- Hangs a low-oil float switch from the lid of an oil tank and leads its cable out.
- Datum: underside of the lid, which is 2 mm steel sheet, painted, with an M8×1 thread.
- Above the lid: a lock nut 4 mm thick, then a cord grip with an M8×1 female thread 8 mm deep.
- Inside: a cable 4.2 mm across and a wired reed switch 2.9 mm across are pushed down from the top. Resin then fills the space. The cable bends where it leaves.
- Below: a brass float guide with a spigot 4.94 mm in diameter and 8 mm long must be joined oil-tight.
- The stem's lower end stops the rising float 78 mm below the datum. A ring magnet, 7 mm inside, touches it; magnet and float weigh about 4 g and must sink freely again.
- The circuit may carry 230 V, so the stem must be earthed through the lid.
- Mineral oil, −5 to 40 °C.
- 1,500 a year.

A magnet touches the stem each time the tank is full. On steel it would cling, and 4 g of float could not pull it off. Brass is not magnetic, solders well to the guide, and conducts to the lid through the thread, provided that the lid's thread is bare. Paint there can cut the stem off from earth, so the M8×1 thread must be masked when the lid is painted, or tapped afterwards, and the path from the stem to the lid's earth lead must be checked on every pump before the circuit is made live.

The stem is turned, 8 mm in diameter and 91 mm long. The full 8 mm runs to the lower end, where it overlaps the magnet's 7 mm hole by 0.5 mm a side and forms the float's stop without a separate collar.

The 5 mm bore leaves 0.4 mm round the cable for resin, and 0.03 mm a side round the guide's spigot for solder. About 0.9 mm of wall remains under the thread.

The M8×1 thread is 14.5 mm long. It passes the lid and the lock nut and puts 7 mm into the cord grip. The bore's upper edge is countersunk by 0.5 mm, so that it does not cut the cable's sheath.

CAD program (build123d, mm):

```python
"""Stem."""

from build123d import *

M8 = (8, 1)
EDGE = 0.5
RELIEF = 1.5
STEM_L = 78
STEM_BORE = 5
STEM_TOP = 13


def turned(*corners):
    """Half section about Z from (diameter, z) corners."""
    with BuildSketch(Plane.XZ) as section:
        with BuildLine():
            Polyline([(d / 2, z) for d, z in corners], close=True)
        make_face()
    return section.sketch


def root(thread):
    return thread[0] - 1.4 * thread[1]


def stud(thread, shoulder, tip, relief=RELIEF, neck=None):
    """Corners of an outside thread from its shoulder to its chamfered tip, with a relief groove."""
    d, way, lead = thread[0], 1 if tip > shoulder else -1, 0.7 * thread[1]
    neck, start = neck or root(thread), shoulder + way * relief
    groove = [(neck, shoulder), (neck, start)] if relief else []
    return [*groove, (d, start), (d, tip - way * lead), (root(thread), tip)]


with BuildPart() as stem:
    revolve(turned((STEM_BORE, -STEM_L), *stud(M8, -STEM_L, STEM_TOP, relief=0), (STEM_BORE, STEM_TOP)))
    chamfer(stem.edges().group_by(Axis.Z)[-1].sort_by(SortBy.RADIUS)[0], EDGE)  # spares the cable's sheath

result = stem.part
```
